Top of a robot's thigh: everything that moves the leg meets here. Origin on the thigh bar's axis at ball height; x outward, z up, y along the trunk.

- The ball is at x = −19.9. Its stud runs outward and down, 50° from vertical, with a shoulder 19 mm from the ball and 8 mm of M6 thread.
- The bar is 10 mm square, starts at z = −28, and has cross threads M3 at z = −32 and −38.
- A flat tendon plate lies at x = −20.5, with screw holes at z = −32 (y = 0) and z = −39 (y = ±6).
- A rope post lies along y at x = 14.5, z = −21, on a 6 mm spigot 3.5 mm long. Its 3 mm neck must be centred on y = 0.
- Two knee muscles bolt on at x = 5.5, z = −4, on faces y = ±10.

Each tendon or muscle pulls 400 N. The bar bends with 4 N m. Four a year, alike left and right.

All the odd angles lie in one plane, so I mill the profile from the side in 20 mm thick 6061. The face for the stud's shoulder is then simply part of the outline. The stud's M6 hole is threaded 9.5 mm deep.

The bar sits in a closed pocket 15 mm deep with 0.1 mm of play. Bending of 4 N m becomes a couple of about 400 N at its ends, where the pressure peaks near 27 MPa on the 4 mm width of wall that the corner reliefs leave. 6061-T6 yields at about 275 MPa, so that holds. The pocket's corners are relieved because a round cutter cannot make them square. One screw from each side holds the bar in.

An inner lug reaches to the tendon plate. The outer lug for the post is cut back to y = −1.5, half the neck's length. The neck then lies in the middle plane, so the block can be turned round for the other leg. One M3 thread through the top takes both knee muscles.

The model, in CadQuery:

```python
"""Hip block."""

import math
import cadquery as cq

CORE = {3: 2.5, 4: 3.3, 6: 5}
CLEAR = {3: 3.4, 4: 4.5}
SINK = {3: 6.8, 4: 9}
LEAD_IN = 0.3
SPOOL_NECK = 3
SPOOL_SEAT_D = 6
SPOOL_SEAT = 3.5
LEG_PLATE_SCREW = (6, 39)
BAR = 10
BAR_PLAY = 0.1
UPPER_BAR_TOP = 28
STUD_REACH = 19
STUD_THREAD = 8
STUD_ANGLE = 50
STUD_CROSS = 26
STUD_BLOCK_W = 18
STUD_BLOCK_END = 43
STUD_BLOCK_SCREWS = (32, 38)
POCKET_RELIEF_D, POCKET_RELIEF_AT = 4.4, 3.7
HIP_BLOCK_D, HIP_LUG, HIP_POST, HIP_POST_LUG = 20, (20.5, 27), (14.5, 21), 5.5  # the inner lug reaches under the ball; the outer one carries the abductor's post
THIGH_ANCHOR = (5.5, 4)  # outward from the bar, below the ball
X, Y, Z = cq.Vector(1, 0, 0), cq.Vector(0, 1, 0), cq.Vector(0, 0, 1)
BOTH = (-1, 1)


def sin(degrees):
    return math.sin(math.radians(degrees))


def cos(degrees):
    return math.cos(math.radians(degrees))


def hole(at, along, d, depth, tap=None, tap_depth=0, countersink=0):
    """The cutter of a drilled hole, depth deep at its full diameter."""
    r = d / 2
    mouth = tap / 2 if tap else r
    sink = max(countersink / 2, mouth)
    line = [(0, -0.01), (sink, -0.01)]
    if sink > mouth:
        line += [(sink, 0), (mouth, sink - mouth)]
    if tap:
        line += [(mouth, tap_depth), (r, tap_depth)]
    line += [(r, depth), (0, depth + 0.6 * r)]
    tool = cq.Workplane("XZ").polyline(line).close().revolve(360, (0, 0), (0, 1))
    return cq.Workplane(obj=tool.val().moved(cq.Plane(origin=at, normal=along).location))


def tapped(at, along, size, thread):
    return hole(at, along, CORE[size], thread + size * 0.6, tap=size, tap_depth=thread)


def countersunk(at, along, size, depth):
    return hole(at, along, CLEAR[size], depth + 1, countersink=SINK[size])


STUD_CROSS_Z = -STUD_CROSS * cos(STUD_ANGLE)
STUD_TAP = STUD_THREAD + 1.5


def stud_seat(way):
    return Z * STUD_CROSS_Z - way * (STUD_CROSS - STUD_REACH)


def stud_hole(way):
    return hole(stud_seat(way), way, CORE[6], STUD_TAP + 1.6, tap=6, tap_depth=STUD_TAP)


def post_seat(at, along):
    return hole(at, along, SPOOL_SEAT_D, SPOOL_SEAT + 0.2, countersink=SPOOL_SEAT_D + 2 * LEAD_IN)


def bar_pocket():
    """Holds the bar on all four sides; the cutter runs out into the corners."""
    depth = STUD_BLOCK_END - UPPER_BAR_TOP
    return (
        cq.Workplane("XY", origin=(0, 0, -STUD_BLOCK_END))
        .rect(BAR + BAR_PLAY, BAR + BAR_PLAY)
        .extrude(depth)
        .rarray(2 * POCKET_RELIEF_AT, 2 * POCKET_RELIEF_AT, 2, 2)
        .circle(POCKET_RELIEF_D / 2)
        .extrude(depth)
    )


HIP_STUD_WAY = cq.Vector(sin(STUD_ANGLE), 0, -cos(STUD_ANGLE))
HIP_POST_SEAT = cq.Vector(HIP_POST[0], -SPOOL_NECK / 2, -HIP_POST[1])  # its neck lies in the block's middle
HIP_BLOCK_HOLES = [
    post_seat(HIP_POST_SEAT, -Y),
    tapped(HIP_POST_SEAT, -Y, 3, HIP_BLOCK_D / 2),
    countersunk((STUD_BLOCK_W / 2, 0, -STUD_BLOCK_SCREWS[1]), -X, 3, 4),
    hole((-HIP_LUG[0], 0, -STUD_BLOCK_SCREWS[0]), X, CLEAR[3], HIP_LUG[0] - BAR / 2 + 1),
    *(tapped((-HIP_LUG[0], k * LEG_PLATE_SCREW[0], -LEG_PLATE_SCREW[1]), X, 3, 8) for k in BOTH),
]
THIGH_ANCHOR_HOLE = tapped((THIGH_ANCHOR[0], HIP_BLOCK_D / 2, -THIGH_ANCHOR[1]), -Y, 3, HIP_BLOCK_D + 1)

(reach, top), (post_x, post_z), r = HIP_LUG, HIP_POST, HIP_POST_LUG
seat, half, slope = stud_seat(HIP_STUD_WAY), STUD_BLOCK_W / 2, math.tan(math.radians(STUD_ANGLE))

block = (
    cq.Workplane("XZ")
    .moveTo(half, -STUD_BLOCK_END)
    .lineTo(half, -post_z - r)
    .lineTo(post_x, -post_z - r)
    .threePointArc((post_x + r, -post_z), (post_x, r - post_z))
    .lineTo(half, r - post_z)
    .lineTo(half, 0)
    .lineTo(seat.x - seat.z / slope, 0)
    .lineTo(-half, seat.z - (half + seat.x) * slope)
    .lineTo(-half, -top)
    .lineTo(-reach, -top)
    .lineTo(-reach, -STUD_BLOCK_END)
    .close()
    .extrude(HIP_BLOCK_D / 2, both=True)
)
for x, z in [(half, -post_z - r), (half, r - post_z), (-half, -top)]:
    block = block.edges(cq.selectors.NearestToPointSelector((x, 0, z))).fillet(4.5)

block = block.cut(
    cq.Workplane("XY")
    .box(HIP_BLOCK_D, HIP_BLOCK_D, STUD_BLOCK_END, centered=False)
    .translate((half, HIP_POST_SEAT.y, -STUD_BLOCK_END))
)

block = block.cut(bar_pocket())
block = (
    block.faces("<Z")
    .edges(cq.selectors.BoxSelector((-7, -7, -STUD_BLOCK_END - 1), (7, 7, -STUD_BLOCK_END + 1), boundingbox=True))
    .chamfer(LEAD_IN)
)

for tool in [stud_hole(HIP_STUD_WAY), THIGH_ANCHOR_HOLE, *HIP_BLOCK_HOLES]:
    block = block.cut(tool)

result = block
```
